Two blades make a rotor that turns anticlockwise seen from above, and each craft has two such rotors, so 800,000 blades are needed a year. A blade swings freely on an upright 2.6 mm post, 5.8 mm from the rotor axis, in a gap of 2.9 mm between two plates; a cup 4.4 mm across reaches 1 mm down round the post from the upper plate, and a boss of 2.35 mm radius stands on the rotor axis. The body passes 58.5 mm from that axis at blade height. Each rotor lifts 0.27 N at 6,200 rpm and 0.39 N at 7,500 rpm, and the blades will hit hands, branches and floors.

Being struck matters as much as lift, so the blade is moulded in PP, which bends and recovers.

It ends 49.3 mm from its pivot, or 55.1 mm from the rotor axis, and leaves over 3 mm to the body. The chord is widest, 14 mm, near the root and narrows to 8 mm. The pitch falls from about 21° there to 13.5° at the tip, because the tip moves faster. Thickness runs from about 1.2 to 0.85 mm, thinning to 0.45 mm at the leading and 0.3 mm at the trailing edge.

The eye is 2.7 mm high in the 2.9 mm gap, so the plates cannot clamp it. Its bore is 2.8 mm, with a 4.8 mm recess for the cup. The blade weighs about 0.5 g and pulls with some 8.4 N at full speed, about 1.1 MPa across the eye, which is far below what PP bears.

A flat behind the eye takes the gate and keeps its mark off the boss.

The part in CadQuery (millimetres):

```python
"""Blade A. Turns anticlockwise, seen from above.

The origin is on the post's axis, 5.8 mm from the rotor axis, at mid-height of the eye; x runs to the tip and z up.
"""

import math
import cadquery as cq

PLAY = 0.2
POST_D = 2.6
CUP_D, CUP_H = 4.4, 1  # the top plate's cups reach down into the blades' eyes and hold the posts
EYE_R, EYE_T, ROOT_TIP = 3.2, 2.7, 8.9
EYE_FLAT = 2.8  # the gate stands on a flat behind the eye, so that its vestige clears the top plate's boss
BLADE = [(2, 2.4, 0.2, -2.4, -0.3, 1.2), (5, 4.2, 0.4, -4.4, -0.9, 1.1), (8, 5.1, 0.6, -6.4, -3.3, 1), (12, 5.8, 0.5, -7.3, -4.6, 1), (17, 5.7, 0.3, -7.3, -4.4, 0.95),
         (32, 4.8, -0.5, -5.8, -3.8, 0.9), (49.5, 3.9, -1.6, -4, -3.5, 0.85)]
BLADE_STEP = 2.5
CAMBER, TIP_R = 0.06, 1.5
BLADE_EDGE, BLADE_SHOULDER = (0.45, 0.3), 0.8  # thickness of the leading and trailing edge, and the share of the half chord that is nearly full


def blade_rows():
    """The blade's rows at even steps, on curves that never overshoot them."""
    rates = [[(v - u) / (b[0] - a[0]) for u, v in zip(a, b)] for a, b in zip(BLADE, BLADE[1:])]
    slopes = [rates[0], *([2 * p * q / (p + q) if p * q > 0 else 0 for p, q in zip(a, b)] for a, b in zip(rates, rates[1:])), rates[-1]]
    rows = []
    for step in range(round((BLADE[-1][0] - BLADE[0][0]) / BLADE_STEP) + 1):
        x = BLADE[0][0] + step * BLADE_STEP
        k = min(sum(row[0] <= x for row in BLADE), len(rates)) - 1
        h = BLADE[k + 1][0] - BLADE[k][0]
        t = (x - BLADE[k][0]) / h
        rows.append([(1 - t) ** 2 * ((1 + 2 * t) * a + t * h * p) + t * t * ((3 - 2 * t) * b + (t - 1) * h * q) for a, b, p, q in zip(BLADE[k], BLADE[k + 1], slopes[k], slopes[k + 1])])
    return rows


def camber_line(row, hand, way=0):
    """Points across a blade section from its leading edge: on its middle line, or on its back (way 1) or face (-1)."""
    x, y0, z0, y1, z1, thick = row
    bow, upright = CAMBER * (y0 - y1) * min(x / 10, 1), math.hypot(1, (z0 - z1) / (y0 - y1)) / 2
    stations = [(-1, BLADE_EDGE[0]), (-BLADE_SHOULDER, 0.9 * thick), (0, thick), (BLADE_SHOULDER, 0.85 * thick), (1, BLADE_EDGE[1])]
    return [cq.Vector(x, hand * (y0 + y1 + u * (y1 - y0)) / 2, (z0 + z1 + u * (z1 - z0)) / 2 + bow * (1 - u * u) + way * t * upright) for u, t in stations]


hand = 1

sections = []
for row in blade_rows():
    back, face = (camber_line(row, hand, way) for way in (1, -1))
    curves = [cq.Edge.makeSpline(points, parameters=[-1, -BLADE_SHOULDER, 0, BLADE_SHOULDER, 1]) for points in (back, face[::-1])]
    sections.append(cq.Wire.assembleEdges([curves[0], cq.Edge.makeLine(back[-1], face[-1]), curves[1], cq.Edge.makeLine(face[0], back[0])]))

root = (
    cq.Workplane("XY")
    .circle(EYE_R)
    .extrude(EYE_T / 2, both=True)
    .union(cq.Workplane("XY").center(ROOT_TIP - 2, hand * 0.4).circle(2).extrude(EYE_T / 2, both=True))
    .union(
        cq.Workplane("XY")
        .polyline([(0.6, 0.1 - EYE_R), (ROOT_TIP - 1.8, hand * 0.4 - 1.96), (ROOT_TIP - 1.8, hand * 0.4 + 1.96), (0.6, EYE_R - 0.1)])
        .close()
        .extrude(EYE_T / 2, both=True)
    )
    .intersect(cq.Workplane("YZ", origin=(-EYE_FLAT, 0, 0)).rect(20, 20).extrude(20))
)

x, lead, _, trail, *_ = BLADE[-1]
tip = (
    cq.Workplane("XY")
    .polyline([(u, hand * v) for u, v in ((0, -12), (x - 6, trail - 1.5), (x - 0.2, trail + 0.2), (x - 0.2, lead - 0.2), (x - 6, lead + 1.2), (0, 12))])
    .close()
    .extrude(8, both=True)
    .edges("|Z")
    .edges(">X")
    .fillet(TIP_R)
)

post = cq.Workplane("XY").circle(POST_D / 2 + PLAY / 2).extrude(3, both=True)
cup = cq.Workplane("XY", origin=(0, 0, EYE_T / 2 - CUP_H)).circle(CUP_D / 2 + PLAY).extrude(2 * CUP_H)
pocket = (
    cq.Workplane("XY", origin=(0, 0, EYE_T / 2))
    .polyline([(3.2, hand * 0.2 - 1.9), (ROOT_TIP - 0.8, hand * 0.4 - 1.05), (ROOT_TIP - 0.8, hand * 0.4 + 1.05), (3.2, hand * 0.2 + 1.9)])
    .close()
    .extrude(-0.7)
    .edges("|Z")
    .fillet(1)
)

wing = cq.Workplane(obj=cq.Solid.makeLoft(sections)).intersect(tip).union(root).cut(post).cut(cup).cut(pocket)

result = wing
```
